- Purpose: fix a wing's cross tube to the corner between a frame and a deck inside a drone's fuselage. Two blocks hold one tube.
- Datum: the tube's axis, which runs across the aircraft. The tube is carbon, 20 mm outside, and passes right through.
- The frame is upright, 3 mm plywood, and its front face is 14 mm behind the axis. It can have a hole at the tube's height.
- The deck's top is 16 mm below the axis. It reaches 30 mm forward from the frame.
- Allow 400 N from the tube on each block, up or down; the wing's skins and ribs take the rest of the lift rotors' load.
- The tube is pushed in endways after the block is in place.
- Damp air, no direct rain. 80 a year.

The block sits in the corner, so it has two faces to bond: a 28 x 20 mm foot on the deck and a 20 mm wide back on the frame. On the foot alone 400 N is 0.7 MPa, which a glued plywood surface bears.

A peg 12 mm across enters the frame, level with the tube. It sets the block's place without a jig, and in shear it would see only 400 / 113 = 3.5 MPa.

The bore is 20.2 mm, so the tube slides through and leaves a thin glue line. Sintering holds only about 0.3 mm, so a bore can come out at 19.9 mm: try each with a piece of the tube before the block is bonded in, and sand out a tight one. At 20 mm long it bears 400 / (20 x 20) = 1 MPa. The wall is 3.9 mm at its thinnest, in front and behind.

The top slopes up from front to back, which gives a taller face on the frame and leaves out material that does nothing.

Sintered PA12 makes peg, bore and slope in one piece, with no tooling for 80 a year.

The part in FreeCAD (millimetres):

```python
"""Tube block. Holds the cross tube on the main frame; the origin is on the tube's axis."""

import FreeCAD as App
import Part
from FreeCAD import Vector

CROSS_X = 20
CROSS_Z = 495
CROSS_D = 20
PLY, FRAME_PLY = 3, 4
FRAMES = {"bow": 546, "front": 346, "main": 3, "rear": -422}  # x of each aft face
FRAME_T = {"bow": 2, "front": FRAME_PLY, "main": PLY, "rear": PLY}  # thickness of each
DECK_Z = 476
DECK_TOP = DECK_Z + PLY


def rod(start, end, d):
    way = Vector(*end) - Vector(*start)
    return Part.makeCylinder(d / 2, way.Length, Vector(*start), way)


face, foot = FRAMES["main"] + FRAME_T["main"] - CROSS_X, DECK_TOP - CROSS_Z
outline = [(face, foot), (-face, foot), (-face, 8), (6, 14), (face, 24), (face, foot)]
profile = Part.Face(Part.makePolygon([Vector(x, -10, z) for x, z in outline]))
block = profile.extrude(Vector(0, 20, 0))
block = block.cut(rod((0, -11, 0), (0, 11, 0), CROSS_D + 0.2))
block = block.fuse(rod((face + 1, 0, 0), (face - FRAME_T["main"], 0, 0), 12))

result = block.removeSplitter()
Part.show(result)
```
